One shaft has to carry the rotor bell and the propeller of a quadcopter motor. Take zero at the motor's mounting face, z up.

Two 3 x 7 x 3 bearings sit at 0 to 3 and 9.7 to 12.7 mm; their inner rings are 4.3 mm outside. The bell's cap has a 5 mm bore from 15.3 to 18.8 mm and turns with the shaft. On it stands a propeller hub 7.5 mm thick, its bore tapering from 5.3 mm at the foot to 5.1 mm at the top, then an M5 x 0.8 lock nut 6.2 mm tall.

Below the face there is a free pocket 8 mm wide and 3 mm deep. Allow for 10 N of upward pull from the propeller at 25,500 rpm, and end play should be about 0.1 mm. Crashes hit the propeller sideways, and the motor gets wet. Make it for 8,000 a year; the bearings must be replaceable.

Sideways crashes and wet running point to hardened 420 stainless. I turn it soft, harden it, then grind the journal and the bell's seat.

The journal is 2.995 mm, so it slides through the bearings and the motor can be opened. Above the upper bearing it steps to 4.2 mm, which rests on the inner ring only. Below the lower one a 2.3 mm groove takes a clip, with a shim chosen for the end play. At 10 N the groove carries 10/4.15 = 2.4 MPa.

The bell presses onto a 5.03 mm seat against a 7 mm collar. The propeller nut then clamps hub and cap against that collar, so the press fit does not have to hold the clamping force.

Above 18.8 mm the stud is 5 mm. It stays plain to 22 mm and is threaded from there to 33.4 mm, which fills the lock nut with 0.9 mm to spare. The propeller centres on the thread's crests at the top of its hub, where the bore is 5.1 mm; round the plain part the bore is still 5.2 mm or more.

The part in FreeCAD (millimetres):

```python
"""Motor shaft."""

import FreeCAD as App
import Part
from FreeCAD import Vector

TUBE_H = 12.7
JOURNAL_D = 2.995
CAP_FLOOR = 15.3
SEAT_Z = 18.8
SHAFT_END = -2.1
SHAFT_TOP = 33.4
SHAFT_STEP_D = 4.2
COLLAR_D = 7
COLLAR_H = 1
SHAFT_SEAT_D = 5.03
GROOVE_D = 2.3
GROOVE_W = 0.7
SHIM_T = 0.3
STUD_D = 5


def turned(profile):
    """The half section of a round piece, from (radius, z) corners."""
    points = [Vector(r, 0, z) for r, z in profile]
    return Part.Face(Part.makePolygon(points + points[:1]))


def shaft_profile():
    """(radius, z) from the clip's end up to the stud's."""
    journal, groove, collar, stud = JOURNAL_D / 2, -SHIM_T - GROOVE_W, CAP_FLOOR - COLLAR_H, STUD_D / 2
    return [(journal - 0.3, SHAFT_END), (journal, SHAFT_END + 0.3), (journal, groove), (GROOVE_D / 2, groove), (GROOVE_D / 2, -SHIM_T), (journal, -SHIM_T),
            (journal, TUBE_H), (SHAFT_STEP_D / 2, TUBE_H), (SHAFT_STEP_D / 2, collar), (COLLAR_D / 2, collar), (COLLAR_D / 2, CAP_FLOOR),
            (SHAFT_SEAT_D / 2, CAP_FLOOR), (SHAFT_SEAT_D / 2, SEAT_Z - 0.3), (stud, SEAT_Z), (stud, SHAFT_TOP - 0.6), (stud - 0.6, SHAFT_TOP)]


section = turned([(0, SHAFT_END), *shaft_profile(), (0, SHAFT_TOP)])
shaft = section.revolve(Vector(0, 0, 0), Vector(0, 0, 1), 360)

result = shaft
Part.show(result)
```
